Three servomotors of 2.4 kg each hang on this housing at the rear of a robot's forearm, of which 2,500 are built a year with at most €30,000 of tooling. From its joint face and the shaft axis, two motors stand 42 to either side and 76.8 up, on plates that slide 3 up and down, 51 behind (M5 screws at ±16 and ±42, 122.8 up, and ±64, 31.8 up), and the third is in line, 96 behind (spigot 60, four M5 on 75); pulleys up to 52 across and their belts fill the first 47. The joint has M6 screws at (±50, −29), (±72, 4) and (0, 117) and two 6 mm dowels at (±60, −12), 8 proud, whose distance scatters by ±0.05; fitters must reach both belts from above, and a coupling on the axis needs grease 74 behind. A clip for the motors' cables is held by an M4 screw on the underside, 43 below the axis, 24 behind and, seen from behind, 24 to the left.

One casting for all three motors keeps their places to each other in a single machining set-up. It is sand cast in A356, parted at the joint face, with a core for the pulleys. This needs only a pattern and core box.

The outline wraps round the pulleys. The two upper motors get a common face at 51, and a square neck, 76 wide at that face and 74 at its end, carries the third back to 96 and encloses the coupling. Its bore of 54 lets the rear pulley's end stand free.

The upper motors' face is milled down to 38 up, as far as the neck. The plates' lower edges stand 41.8 up, and come down to 38.8 when the plates slide their 3 to slacken the belts. A face that ended 40 up, at a cast step 3 high, would stop them after 1.8.

Two round holes would not take the dowels' scatter, so one is reamed and the other is a slot of 6 × 8, which gives ±1 mm. Two windows of 30 × 28 in the roof open onto the belts, under one lid. An 8 mm hole in the neck's side lets a grease nozzle reach the coupling.

The part in build123d (millimetres):

```python
"""Belt case. The joint face is z = 0 and the shaft axis, here called the A4 axis, is x = y = 0; y points up and the motors lie toward -z."""

import math
from collections import namedtuple
from functools import cache
from build123d import *

FOREARM_UP = 150
STOCK = 3  # machining stock on castings
DRAFT = 1.5
LEAD_IN = 0.5
DISC_W = 6  # width of the disc cutter
PITCH = {3: 0.5, 4: 0.7, 5: 0.8, 6: 1, 8: 1.25, 10: 1.5, 12: 1.75, 16: 2, 20: 2.5}
FINE_PITCH = {10: 1, 16: 1.5, 25: 1.5}
CLEAR = {3: 3.4, 4: 4.5, 5: 5.5, 6: 6.6, 8: 9, 10: 11, 12: 13.5, 16: 17.5, 20: 22}
X, Y, Z = Vector(1, 0, 0), Vector(0, 1, 0), Vector(0, 0, 1)
ON_FACE = (Align.CENTER, Align.CENTER, Align.MIN)
MIDDLE = ((0, 0),)
Motor = namedtuple("Motor", "side length cap_d cap_l spigot pcd m hole flange shaft_d shaft_l key_w key_up key_l")  # keys DIN 6885 A
WRIST_MOTOR = Motor(70, 140, 0, 0, 60, 75, 5, 5.8, 8, 14, 30, 5, 2, 20)
BELT_CASE, BELT_CASE_R, BELT_CASE_UP = (164, 178), 42, 197
CASE_LOBES, CASE_LEVELS = ((0, 0, 42), (55, 38, 24)), ((STOCK, 0.8), (-48, 2.1), (-54, 4.5))  # round the A4 axis and under the motor plates; z and set-in
CASE_NECK, CASE_FLANGE, CASE_DOWEL_DEPTH, PULLEY_ROOM = 78, 12, 9, 31
CASE_SCREWS = ((-50, -29), (50, -29), (-72, 4), (72, 4), (0, 117))  # from the A4 axis; the last passes through the whole case
CASE_DOWELS, DOWEL_SLOT = ((-60, -12), (60, -12)), (6, 8)  # seen from behind; the first dowel locates the case in a hole, the second clocks it in a slot that points at the first
CASE_DEPTH = 51
CASE_ROOM = 47
CASE_BOSS = 45
BELT_APART = 87.5  # for a belt of 325 on two pulleys of 30 teeth
WRIST_MOTORS = [(u, math.sqrt(BELT_APART ** 2 - u ** 2)) for u in (-42, 42)] + [(0, 0)]  # A4, A5, A6, from the A4 axis
MOTOR_PLATE_SLOTS = ((-26, 46), (0, 46), (22, -45))
CASE_WINDOW, CASE_WINDOWS, CASE_LID, CASE_LID_SCREWS = (30, 28, 11), ((-24, 0), (24, 0)), (90, 40), ((0, -12), (0, 12))


def circle_of(pcd, count, start=0.5):
    """Points on a pitch circle; start is in pitches."""
    return [(pcd / 2 * math.cos(a), pcd / 2 * math.sin(a)) for a in (math.tau * (k + start) / count for k in range(count))]


def face(origin, way):
    """A face that looks along way. On upright faces the second coordinate points up."""
    return Plane(origin, x_dir=X if abs(way.Z) > 0.5 else Z.cross(way), z_dir=way)


def behind(plane, depth):
    """The other face of a wall."""
    return Plane(plane.origin - plane.z_dir * depth, x_dir=plane.x_dir, z_dir=-plane.z_dir)


Cut = namedtuple("Cut", "kind name plane size depth at over hollow fine", defaults=(MIDDLE, 0, 0, False))


def faced(name, plane, size, at=MIDDLE, over=STOCK + 1, hollow=0):
    return Cut("pocket", name, plane, size, 0, at, over, hollow)


def pocket(name, plane, size, depth, at=MIDDLE, over=0, hollow=0):
    """size: a diameter, or width, height and corner radius."""
    return Cut("pocket", name, plane, size, depth, at, over, hollow)


def seat(name, plane, d, depth, at=MIDDLE, hollow=0):
    """An H7 bore with a lead-in."""
    return Cut("seat", name, plane, d, depth, at, 0, hollow)


def drilled(name, plane, d, depth, at=MIDDLE, over=0):
    return Cut("drill", name, plane, d, depth, at, over)


def spotted(name, plane, d, over, at=MIDDLE):
    """A counterbore or spot face whose floor is the plane."""
    return Cut("spot", name, plane, d, 0, at, over)


def reamed(name, plane, d, depth, at=MIDDLE):
    return Cut("ream", name, plane, d, depth, at)


def slotted(name, plane, size, depth, at=MIDDLE):
    """A dowel's slot along the first coordinate, its flanks finished to H8. size: width and length."""
    return Cut("slot", name, plane, size, depth, at)


def tapped(name, plane, m, depth, at=MIDDLE, fine=False):
    return Cut("tap", name, plane, m, depth, at, fine=fine)


def rod(plane, d, z0, z1, at=MIDDLE, mode=Mode.ADD):
    with Locations(*[plane.location * Pos(u, v, z0) for u, v in at]):
        Cylinder(d / 2, z1 - z0, align=ON_FACE, mode=mode)


def hole(plane, d, z0, z1, at=MIDDLE):
    rod(plane, d, z0, z1, at, Mode.SUBTRACT)


def rounded(w, h, r=0, at=MIDDLE):
    with BuildSketch(mode=Mode.PRIVATE) as outline:
        with Locations(*at):
            RectangleRounded(w, h, r) if r else Rectangle(w, h)
    return outline.sketch


def oblong(w, h, at=MIDDLE, angle=90):
    """A key, keyseat or slot that lies along the second coordinate, or at another angle to the first."""
    with BuildSketch(mode=Mode.PRIVATE) as outline:
        with Locations(*at):
            SlotOverall(h, w, angle)
    return outline.sketch


def polygon(points, r=0):
    with BuildSketch(mode=Mode.PRIVATE) as outline:
        with BuildLine():
            Polyline(*points, close=True)
        make_face()
        if r:
            fillet(outline.vertices(), r)
    return outline.sketch


def wrap(*wheels):
    """The outline that runs anticlockwise round wheels (x, y, radius); one of negative radius presses on it from outside."""
    spans = []
    for (x0, y0, r0), (x1, y1, r1) in zip(wheels, wheels[1:] + wheels[:1]):
        apart = Vector(x1 - x0, y1 - y0)
        out = apart.normalized().rotate(Axis.Z, -math.degrees(math.acos((r0 - r1) / apart.length)))
        spans.append((Vector(x0, y0) + out * r0, Vector(x1, y1) + out * r1))
    with BuildSketch(mode=Mode.PRIVATE) as outline:
        with BuildLine():
            for (start, end), (following, _) in zip(spans, spans[1:] + spans[:1]):
                Line(start, end)
                TangentArc(end, following, tangent=end - start)
        make_face()
    return outline.sketch


def prism(plane, outline, z0, z1, mode=Mode.ADD):
    extrude(plane.offset(z0) * outline, z1 - z0, dir=plane.z_dir, mode=mode)


def boss(plane, w, h, r, up, down=0):
    """A cast pad that tapers away from the parting plane."""
    shrunk = [(z, 2 * abs(z) * math.tan(math.radians(DRAFT))) for z in sorted({-down, 0, up})]
    loft([plane.offset(z) * rounded(w - s, h - s, r) for z, s in shrunk], ruled=True)


def machine(cuts):
    for c in cuts:
        if c.kind == "notch":
            start, end = (c.plane.from_local_coords(at) for at in c.at)
            prism(Plane(start, x_dir=c.plane.z_dir, z_dir=end - start), polygon([(-c.depth, 0), (c.depth, -c.size), (c.depth, c.size)]), 0, (end - start).length, Mode.SUBTRACT)
        elif c.kind == "shoulder":
            prism(c.plane, pierced(c.size + 2, (c.hollow, MIDDLE)), -c.depth - DISC_W, -c.depth, Mode.SUBTRACT)
        elif c.kind == "keyseat":
            prism(c.plane, oblong(*c.size, c.at), -c.depth, c.over, Mode.SUBTRACT)
        elif c.kind == "slot":
            prism(c.plane, oblong(*c.size, c.at, 0), -c.depth, c.over, Mode.SUBTRACT)
        elif isinstance(c.size, Sketch):
            prism(c.plane, c.size, -c.depth, c.over, Mode.SUBTRACT)
        elif isinstance(c.size, tuple):
            prism(c.plane, rounded(*c.size, at=c.at), -c.depth, c.over, Mode.SUBTRACT)
        else:
            hole(c.plane, c.size, -c.depth, c.over, c.at)
        if c.kind == "way":
            with Locations(*[c.plane.location * Pos(u, v, -c.depth) * Rot(180, 0, 0) for u, v in c.at]):
                Cone(c.size / 2, 0, 0.3 * c.size, align=ON_FACE, mode=Mode.SUBTRACT)  # the drill's point
        if c.kind == "tap":
            hole(c.plane, tap_drill(c.size, c.fine), -c.depth - 2 * PITCH[c.size], -c.depth, c.at)
        sunk = {"seat": LEAD_IN, "tap": (c.hollow - c.size) / 2}[c.kind] if c.kind in ("seat", "tap") else 0
        if sunk > 0:
            with Locations(*[c.plane.location * Pos(u, v, -sunk) for u, v in c.at]):
                Cone(c.size / 2, c.size / 2 + sunk, sunk, align=ON_FACE, mode=Mode.SUBTRACT)


def pitch_of(m, fine=False):
    return (FINE_PITCH if fine else PITCH)[m]


def tap_drill(m, fine=False):
    return round(m - pitch_of(m, fine) + 0.01, 1)


COUPLING_GREASE = 24
TOP = Plane.XY
CASE_MIDDLE = (0, BELT_CASE_UP - FOREARM_UP)
CASE_BACK, CASE_END = (Plane((0, 0, -z), x_dir=-X, z_dir=-Z) for z in (CASE_DEPTH, CASE_DEPTH + CASE_BOSS))
COUPLING_BACK = 50  # from the belt case's joint face
CASE_TOP = Plane((0, CASE_MIDDLE[1] + BELT_CASE[1] / 2 + 1, -23), x_dir=X, z_dir=Y)
CASE_CLIP = Plane((24, CASE_MIDDLE[1] - BELT_CASE[1] / 2 - 1, -24), x_dir=X, z_dir=-Y)
GREASE_HOLE = face((3.5 - CASE_NECK / 2, 0, -COUPLING_BACK - COUPLING_GREASE), -X)
MOTOR_PLATE_SCREWS = [[(x + math.copysign(1, x) * u, y + v) for u, v in MOTOR_PLATE_SLOTS] for x, y in WRIST_MOTORS[:2]]
CASE_CUTS = [faced("joint face", TOP, (BELT_CASE[0] + 16, BELT_CASE[1] + 26, 11), [CASE_MIDDLE]),
             reamed("dowel", TOP, 6, CASE_DOWEL_DEPTH, CASE_DOWELS[1:]), slotted("second dowel", TOP, DOWEL_SLOT, CASE_DOWEL_DEPTH, CASE_DOWELS[:1]),  # the case is drawn as seen from its joint, so the dowels' sides are swapped
             drilled("flange screws", TOP, CLEAR[6], CASE_FLANGE, CASE_SCREWS[:4]), drilled("long screw", TOP, CLEAR[6], CASE_DEPTH - 10, CASE_SCREWS[4:]),
             faced("upper motor face", CASE_BACK, (180, 102, 11), [(0, 89)]), faced("shoulders", CASE_BACK, (44, 100, 11), [(-62, 10), (62, 10)]),  # down to the neck, so that the motor plates can slide their full way
             faced("A6 motor face", CASE_END, 104, hollow=54), seat("A6 motor spigot", CASE_END, WRIST_MOTOR.spigot, 5, hollow=54),
             tapped("A6 motor screws", CASE_END, 5, 10, circle_of(WRIST_MOTOR.pcd, 4)),
             spotted("flange screws' seats", behind(TOP, CASE_FLANGE), 12, 2, [(u, -v) for u, v in CASE_SCREWS[:4]]),
             spotted("long screw's seat", CASE_BACK.offset(-10), 12, 10, CASE_SCREWS[4:]),
             spotted("room for the motor screws' tips", CASE_BACK.offset(-3), 12, 3, [(x + u, y + v) for x, y in WRIST_MOTORS[:2] for u, v in circle_of(WRIST_MOTOR.pcd, 4)]),
             faced("lid face", CASE_TOP, (CASE_LID[0] + 26, 72, 11)), pocket("windows over the belts", CASE_TOP, CASE_WINDOW, 34, CASE_WINDOWS),
             tapped("lid screws", CASE_TOP, 4, 8, CASE_LID_SCREWS),
             faced("clip seat", CASE_CLIP, (44, 64, 11)), tapped("clip screw", CASE_CLIP, 4, 9),
             spotted("plug seat", GREASE_HOLE, 14, 3), drilled("grease hole for the coupling", GREASE_HOLE, 8, 11)]
CASE_JIG = [tapped("motor plate screws", CASE_BACK, 5, 11, sum(MOTOR_PLATE_SCREWS, []))]


@cache
def case_skin():
    lobes = [*CASE_LOBES, (BELT_CASE[0] / 2 - BELT_CASE_R, CASE_MIDDLE[1] + BELT_CASE[1] / 2 - BELT_CASE_R, BELT_CASE_R)]
    lobes += [(-x, y, r) for x, y, r in lobes[:0:-1]]
    joint = behind(TOP, -STOCK)
    with BuildPart() as skin:
        boss(joint.shift_origin((*CASE_MIDDLE, STOCK)), *BELT_CASE, BELT_CASE_R, CASE_FLANGE + STOCK + 2)
        loft([TOP.offset(z) * wrap(*[(x, y, r - inset) for x, y, r in lobes]) for z, inset in CASE_LEVELS], ruled=True)
        boss(behind(TOP, CASE_FLANGE), CASE_NECK, CASE_NECK, 20, CASE_DEPTH + CASE_BOSS + STOCK - CASE_FLANGE)
        boss(joint.shift_origin((0, CASE_TOP.origin.Y - 5, STOCK)), CASE_LID[0] + 8, 16, 3, CASE_LID[1] + 8)
        boss(joint.shift_origin((CASE_CLIP.origin.X - 8, CASE_CLIP.origin.Y + 8, STOCK)), 34, 22, 3, 36)
    return skin.part


@cache
def case_rooms():
    with BuildPart() as rooms:
        prism(TOP, wrap(*[(u, v, PULLEY_ROOM) for u, v in WRIST_MOTORS[::-1]]), -CASE_ROOM, 20)
        rod(TOP, 2 * PULLEY_ROOM - 2, -CASE_DEPTH - STOCK, 0, WRIST_MOTORS[:2])
        rod(TOP, WRIST_MOTOR.spigot - 2 * STOCK, -CASE_DEPTH - CASE_BOSS - 20, 0)
    return rooms.part


def pierced(outline, *holes):
    """An outline less holes, each given as (diameter or shape, points)."""
    with BuildSketch(mode=Mode.PRIVATE) as flat:
        add(outline) if isinstance(outline, Sketch) else Circle(outline / 2)
        for d, at in holes:
            with Locations(*at):
                if isinstance(d, Sketch):
                    add(d, mode=Mode.SUBTRACT)
                else:
                    RectangleRounded(*d, mode=Mode.SUBTRACT) if isinstance(d, tuple) else Circle(d / 2, mode=Mode.SUBTRACT)
    return flat.sketch


with BuildPart() as case:
    add(case_skin())
    add(case_rooms(), mode=Mode.SUBTRACT)
    machine(CASE_CUTS + CASE_JIG)

result = case.part
```
